This piece shows a contactor's state and drives its auxiliary block. It rides on a moving column; datum is the column's end, z = 0 outward, y up.

- The column carries a T-rail: neck 5 mm wide and 3 high, head 9 wide up to z = 6, 6 mm long in y and centred.
- At rest a fixed front plate has its face at z = 10, with a window 17.6 x 9.4 mm and a notch 2.6 mm wide in its lower edge. A second window, 5.6 x 5 mm at x = 16, shows the state. The plate's back is at z = 6.5 round the first window and at z = 8 round the second. Behind the second a slot 6.2 mm wide runs out to x = 19.7 and in to z = -7.
- The block's slider comes in from above. It needs a T-slot 8.4 mm wide from z = 10 to 15.4, with a 4.8 mm mouth through a 1.6 mm lip.
- Stroke 9 mm inward, with a knock at each end.
- Fitted by hand without tools, from above.
- 30,000 pieces a year.

Two T-slots decide how this is made. Both run vertically, the rail's open downward and the slider's open upward, so a two-plate injection mould that opens along y forms one from each side without slides. PA6-GF30 V0 gives stiff lips and still allows a snap.

The body is 17 x 8.8 mm, 0.3 mm clear of the window a side, and 17 mm tall to carry the slider's slot and its lip. The rail slot has 0.15 mm of play a side and is shut at the top by a 1.4 mm wall. The head slides down until that wall rests on the rail's end, and so it hangs there. A latch in the slot's roof, 4 mm wide and 0.8 thick, then drops its 0.5 mm barb below the rail's lower end and keeps it on through the knocks.

An arm reaches sideways behind the plate and turns forward into the flag, 4.6 x 4 mm. A pip on the lower edge runs in the window's notch.

The model, in FreeCAD:

```python
"""Coupling head. Here y is up and z outward, as in the brief, but the column's end, the brief's z = 0, lies at z = 104."""

import FreeCAD as App
import Part
from FreeCAD import Vector
import math

DRAFT, WALL, PLAY, SLIP = 0.5, 2.5, 0.3, 0.1  # PLAY and SLIP: a side, for running and for slip fits
FRONT_Z = 114
COLUMN_Z = 104
RAIL_NECK, RAIL_HEAD, RAIL_STEP, RAIL_L = 5, 9, 3, 6
HEAD, HEAD_Z, HEAD_BEVEL = (17, 8.8), 121, (2.7, 2)
PIP = (1.8, 5)
PIP_Z = 118
PIP_H = 1.4
T_MOUTH, T_SLOT, T_LIP = 4.8, 8.4, 1.6
FLAG_X, FLAG, FLAG_Z, FLAG_ARM_Z = 16, (4.6, 4), 112, 107
LATCH, LATCH_GAP, LATCH_BARB, RAIL_PLAY = (4, 0.8), 1, 0.35, 0.15
RAIL_TOP = COLUMN_Z + 2 * RAIL_STEP


def inset(corners, by):
    """The corners (x, z) of a counterclockwise polygon, with each side moved inward."""
    points = [Vector(x, 0, z) for x, z in corners]
    moved = []
    for i, point in enumerate(points):
        a = (point - points[i - 1]).normalize()
        b = (points (i + 1) if False else points[(i + 1) % len(points)]) - point
        b.normalize()
        shifted = point + (b - a) * (by / (a.x * b.z - a.z * b.x))
        moved.append((shifted.x, shifted.z))
    return moved


def tapered(corners, start, end, draft=DRAFT):
    """A polygon (x, z), drawn at y = start and extruded to y = end; it narrows by the draft."""
    far = inset(corners, abs(end - start) * math.tan(math.radians(draft)))
    wires = []
    for outline, y in ((corners, start), (far, end)):
        points = [Vector(x, y, z) for x, z in outline]
        wires.append(Part.makePolygon(points + points[:1]))
    return Part.makeLoft(wires, True, True)


def pad(size, z, start, end, draft=DRAFT):
    """A rectangle (w, h) around x = 0, drawn at start and extruded to end; it narrows by the draft."""
    w, h = size[0] / 2, size[1] / 2
    return tapered([(-w, z - h), (w, z - h), (w, z + h), (-w, z + h)], start, end, draft)


def prism(corners, width):
    """A polygon, extruded to both sides of the XZ plane."""
    return tapered(corners, 0, width / 2).fuse(tapered(corners, 0, -width / 2))


def mirrored(half):
    """A whole outline from its right half."""
    return half + [(-x, z) for x, z in reversed(half) if x]


def grown(size, by):
    return (size[0] + 2 * by, size[1] + 2 * by)


def rail_slot():
    """The head's T-slot for the column's rail, shut at the top, and the gap that frees the latch in its roof."""
    span, roof = (-HEAD[1] / 2, RAIL_L / 2), RAIL_TOP + RAIL_PLAY
    slot = pad(grown(LATCH, LATCH_GAP), roof + LATCH[1] / 2, *span)
    slot = slot.cut(pad((LATCH[0], 2 * LATCH[1]), roof, *span, draft=-DRAFT))
    slot = slot.fuse(pad(grown((RAIL_HEAD, RAIL_STEP), RAIL_PLAY), RAIL_TOP - RAIL_STEP / 2, *span))
    return slot.fuse(pad(grown((RAIL_NECK, 2 * RAIL_STEP), RAIL_PLAY), COLUMN_Z + 1, *span))


def latch_window():
    """The room above the latch's barb, open through the top of the head."""
    width, height, floor = LATCH[0] + LATCH_GAP, 1.1, -RAIL_L / 2 - SLIP
    return Part.makeBox(width, HEAD[1] / 2 - floor, height,
                        Vector(-width / 2, floor, RAIL_TOP - 0.4 - height / 2))


def head_slot():
    """The T-slot that takes a front block's slider, open upward."""
    top, floor, depth = HEAD[1] / 2, 1 - HEAD[1] / 2, HEAD_Z - T_LIP - FRONT_Z
    slot = pad((T_SLOT, depth), FRONT_Z + depth / 2, top, floor)
    return slot.fuse(pad((T_MOUTH, 2 * T_LIP + 1), HEAD_Z, top, floor))


half = HEAD[0] / 2
left, right = FLAG_X - FLAG[0] / 2, FLAG_X + FLAG[0] / 2
outline = mirrored([(half, COLUMN_Z), (half, HEAD_Z - HEAD_BEVEL[1]), (half - HEAD_BEVEL[0], HEAD_Z)])
head = prism(outline, HEAD[1])
flag = [(half - 1, FLAG_ARM_Z), (right, FLAG_ARM_Z), (right, FLAG_Z), (left, FLAG_Z),
        (left, FLAG_ARM_Z + WALL), (half - 1, FLAG_ARM_Z + WALL)]
head = head.fuse(prism(flag, FLAG[1]))
head = head.fuse(pad(PIP, PIP_Z, -HEAD[1] / 2, -HEAD[1] / 2 - PIP_H))
head = head.cut(head_slot())
# It hangs on the column's rail, and its latch snaps under the rail's lower end
head = head.cut(rail_slot())
catch, roof = -RAIL_L / 2 - SLIP, RAIL_TOP + RAIL_PLAY
width = LATCH[0] - 2 * SLIP
barb = [Vector(-width / 2, y, z) for y, z in [
    (catch, roof + SLIP), (catch, RAIL_TOP - LATCH_BARB), (catch - PLAY, RAIL_TOP - LATCH_BARB),
    (-HEAD[1] / 2, roof), (-HEAD[1] / 2, roof + SLIP)]]
head = head.fuse(Part.Face(Part.makePolygon(barb + barb[:1])).extrude(Vector(width, 0, 0)))
head = head.cut(latch_window())

result = head.removeSplitter()
Part.show(result)
```
